This cover closes the engine bay on an excavator's right side. It opens for daily checks and lets cooling air in at its side and nose. About 40 are needed a year, and it lives outdoors.

Datum: slewing axis, x forward, y left, z up from the deck's underside (mm).
- It shuts on a steel skirt with its top at z = 270 and outer faces at y = −1,085 and x = 590 and the corner between them rounded to 170, on pads 2 thick.
- Hinges on the nose at y = −855 and −530; latch on the side at x = −540. Each takes two M8 bolts, 40 apart: a hinge's side by side at z = 305, the latch's one above the other at z = 305 and 345.
- Gas spring bracket: two M8 bolts near x = 247, z = 805, at y = −775 and −625.
- Behind, it meets another hood at x = −570 with its roof at z = 990.
- Engine top: z = 825 back from x = −30. Pumps in front: z = 440.
- Boom hoses reach y = −275.

Forty a year can't repay an injection mould, and a welded steel hood would be heavy to lift. I form it from one ASA sheet, which stands sunlight, with a 4 mm wall.

Forming sets the shape. The sides lean 4° so that the hood comes off its tool, and the edges are rounded to 170, as the draw is over 700 deep. It stretches the sheet to about three times its area, so the sheet must start 12 mm thick for the wall to average 4. The inner side starts at y = −300, clear of the hoses. The roof begins at 990 to meet the hood behind, and falls toward the nose, where the low pumps lie beneath.

The open end is trimmed 6 mm short of the seam, and the rim 2 mm above the skirt. Air enters through 22 mm holes at 28 pitch, in an arch on the side and a patch on the nose, with 6 mm of plastic left between them. Eight 9 mm holes take the bolts.

The 6 mm at the open end is for the heat. From 20 to 70 °C, ASA outgrows the steel frame by about 4.2 mm per metre: this hood by 4.8 mm back from its hinges, and the one behind, also of ASA and hinged at x = −1,250, by 2.8 mm toward it. That makes 7.6 mm. The hood behind stops 2 mm short of the seam, so with this one trimmed at x = −564 the two are 8 apart. Trimmed 2 mm short as well, it would leave only 4, and they would push against each other.

The part in build123d (millimetres):

```python
"""Engine hood."""

import math
from collections import namedtuple
from build123d import *

CLEAR = {3: 3.4, 6: 6.6, 8: 9, 10: 11, 12: 13.5, 16: 17.5, 20: 22, 22: 24}
UPPER_HALF = 1085
TAIL = -1250
HOOD_SEAM = -570
SEAM_GAP = 6  # the hoods on both sides of the seam grow toward it in the heat
HOOD_NOSE = 590
HOOD_INNER = -300
SKIRT_HIGH, HOOD_TOP, HOOD_KNEE, HOOD_LIP, HOOD_R, HOOD_DRAFT, HOOD_WALL, HOOD_GAP = 270, 990, -40, 600, 170, 4, 4, 2
HOOD_SCREW = 35
NOSE_VENT = (160, -790)
PAIR_HOLES = [(0, -20), (0, 20)]
LATCH_BOLTS = -135
STAY_HOLES = [(0, -55), (0, -205)]
ARCH_AT, ARCH_R, ARCH_LEG, ARCH_HOLE, ARCH_PITCH = (-190, 200), (120, 330), 130, 22, 28  # the engine hood's perforated air inlet


def polar(radius, angle, about=(0, 0)):
    return about[0] + radius * math.cos(math.radians(angle)), about[1] + radius * math.sin(math.radians(angle))


def heading(a, b):
    return math.degrees(math.atan2(b[1] - a[1], b[0] - a[0]))


def between(a, b, x=None, y=None):
    """The point of the line through a and b that has this x or this y."""
    share = (x - a[0]) / (b[0] - a[0]) if y is None else (y - a[1]) / (b[1] - a[1])
    return a[0] + share * (b[0] - a[0]), a[1] + share * (b[1] - a[1])


def inset(path, by):
    """The path moved to its left."""
    ways = [heading(a, b) for a, b in zip(path, path[1:])]
    turns = [(q - p + 180) % 360 - 180 for p, q in zip([ways[0], *ways], [*ways, ways[-1]])]
    return [polar(by / math.cos(math.radians(turn / 2)), way + turn / 2 + 90, point) for point, way, turn in zip(path, [ways[0], *ways], turns)]


def belt(*wheels):
    """An outline laid anticlockwise round points (x, y) and circles (x, y, r); r is negative in a hollow."""
    wheels = [(*w, 0)[:3] for w in wheels]
    runs = []
    for a, b in zip(wheels, wheels[1:] + wheels[:1]):
        way = heading(a, b) - math.degrees(math.asin((b[2] - a[2]) / math.dist(a[:2], b[:2])))
        runs.append((polar(a[2], way - 90, a), polar(b[2], way - 90, b), way))
    with BuildSketch() as sketch:
        with BuildLine():
            for wheel, (_, arrive, way), (leave, end, _) in zip(wheels, runs[-1:] + runs, runs):
                if wheel[2]:
                    TangentArc(arrive, leave, tangent=polar(1, way))
                Line(leave, end)
        make_face()
    return Sketch([f if f.normal_at().Z > 0 else -f for f in sketch.faces()])


def disc(diameter, at=(0, 0)):
    return Sketch([Pos(*at) * Face(Wire.make_circle(diameter / 2))])


def plate(sketch, thick, y=0, mode=Mode.ADD):
    """The sketch stood up in the XZ plane, this thick about y."""
    extrude(Plane.XZ.offset(-y) * sketch, thick / 2, both=True, mode=mode)


def window(sketch, plane=Plane.XZ, depth=500):
    extrude(plane * sketch, depth, both=True, mode=Mode.SUBTRACT)


def pierce(diameter, *points, plane=Plane.XZ, depth=500):
    window(Sketch([disc(diameter, point).face() for point in points]), plane, depth)


def pitch(angle, at=(0, 0), y=0):
    """A place in the XZ plane, its x axis raised by the angle."""
    return Pos(at[0], y, at[1]) * Rot(0, -angle, 0)


def on_slope(a, b, along=0):
    """A frame on the hood's slope, this far along from a: x from a toward b, z outward."""
    return pitch(heading(a, b), polar(along, heading(a, b), a)) * Rot(180, 0, 0)


def on_rim(x, y, facing, up, lean=HOOD_DRAFT):
    """A frame on the hood's leaning side, above a point of its rim: z outward, x up the side."""
    return Pos(x, y, SKIRT_HIGH) * Rot(0, 0, facing) * pitch(90 + lean) * Rot(180, 0, 0) * Pos(up, 0, 0)


HOOD_SLOPE = [(HOOD_NOSE - math.tan(math.radians(HOOD_DRAFT)) * (HOOD_LIP - SKIRT_HIGH), HOOD_LIP), (HOOD_KNEE, HOOD_TOP)]
Hood = namedtuple("Hood", "hinges latch pads foot bracket")
HOODS = {"Engine hood": Hood([(HOOD_NOSE, y, 0) for y in (-855, -530)], -540, (-480, 250), 135, Pos(0, -830, 0) * on_slope(*HOOD_SLOPE, 380)),
         "Right tail hood": Hood([(TAIL, y, 180) for y in (-390, -110)], -610, (-610,), -1020, Pos(-970, -365, HOOD_TOP))}


def pairs_of(hood, on_skirt=False):
    """A frame for each pair of bolts of the hinges and the latch: those in the hood, or those in the skirt."""
    lean, hinge_at, latch_at = (0, -HOOD_SCREW, LATCH_BOLTS) if on_skirt else (HOOD_DRAFT, HOOD_SCREW, HOOD_SCREW + PAIR_HOLES[1][1])
    return [*(on_rim(*at, hinge_at, lean) for at in hood.hinges), on_rim(hood.latch, -UPPER_HALF, -90, latch_at, lean) * Rot(0, 0, 90)]


def hood_holes(hood):
    return [frame * Pos(*p) for frame in pairs_of(hood) for p in PAIR_HOLES] + [hood.bracket * Pos(*p) for p in STAY_HOLES]


def side_form(wall=0, below=0):
    """The engine hood as a solid: it falls toward its nose."""
    low, profile = SKIRT_HIGH - below, inset([(HOOD_NOSE, SKIRT_HIGH), *HOOD_SLOPE, (TAIL, HOOD_TOP)], wall)
    with BuildPart() as form:
        plate(belt(between(*profile[:2], y=low), *profile[1:], (TAIL, low)), 4 * UPPER_HALF)
        for y, facing in ((-UPPER_HALF, -90), (HOOD_INNER, 90)):
            split(bisect_by=Plane(on_rim(0, y, facing, 0)).offset(-wall), keep=Keep.BOTTOM)
        fillet([e for e in form.edges() if e.center().Z > low + 1 and e.center().X > TAIL + 1], HOOD_R - wall)
    return form.part


ARCH = on_rim(ARCH_AT[0], -UPPER_HALF, -90, ARCH_AT[1])
ARCH_HOLES = [(up, along) for row in range(-6, 15) for k in range(-13, 13) for up, along in [(row * ARCH_PITCH * math.sin(math.pi / 3), (k + row % 2 / 2) * ARCH_PITCH)]
              if up > -ARCH_LEG and ARCH_R[0] + ARCH_HOLE / 2 < math.hypot(max(up, 0), along) < ARCH_R[1] - ARCH_HOLE / 4]
NOSE = on_rim(HOOD_NOSE, NOSE_VENT[1], 0, NOSE_VENT[0])
NOSE_HOLES = [(row * ARCH_PITCH * math.sin(math.pi / 3), (k + row % 2 / 2) * ARCH_PITCH) for row in range(-2, 3) for k in range(-3, 4 - row % 2)]

with BuildPart() as hood:
    add(side_form())
    add(side_form(HOOD_WALL, 10), mode=Mode.SUBTRACT)
    split(bisect_by=Plane.YZ.offset(HOOD_SEAM + SEAM_GAP))
    split(bisect_by=Plane.XY.offset(SKIRT_HIGH + HOOD_GAP))
    for place in hood_holes(HOODS["Engine hood"]):
        pierce(CLEAR[8], (0, 0), plane=Plane(place), depth=10)
    pierce(ARCH_HOLE, *ARCH_HOLES, plane=Plane(ARCH), depth=10)
    pierce(ARCH_HOLE, *NOSE_HOLES, plane=Plane(NOSE), depth=10)

result = hood.part
```
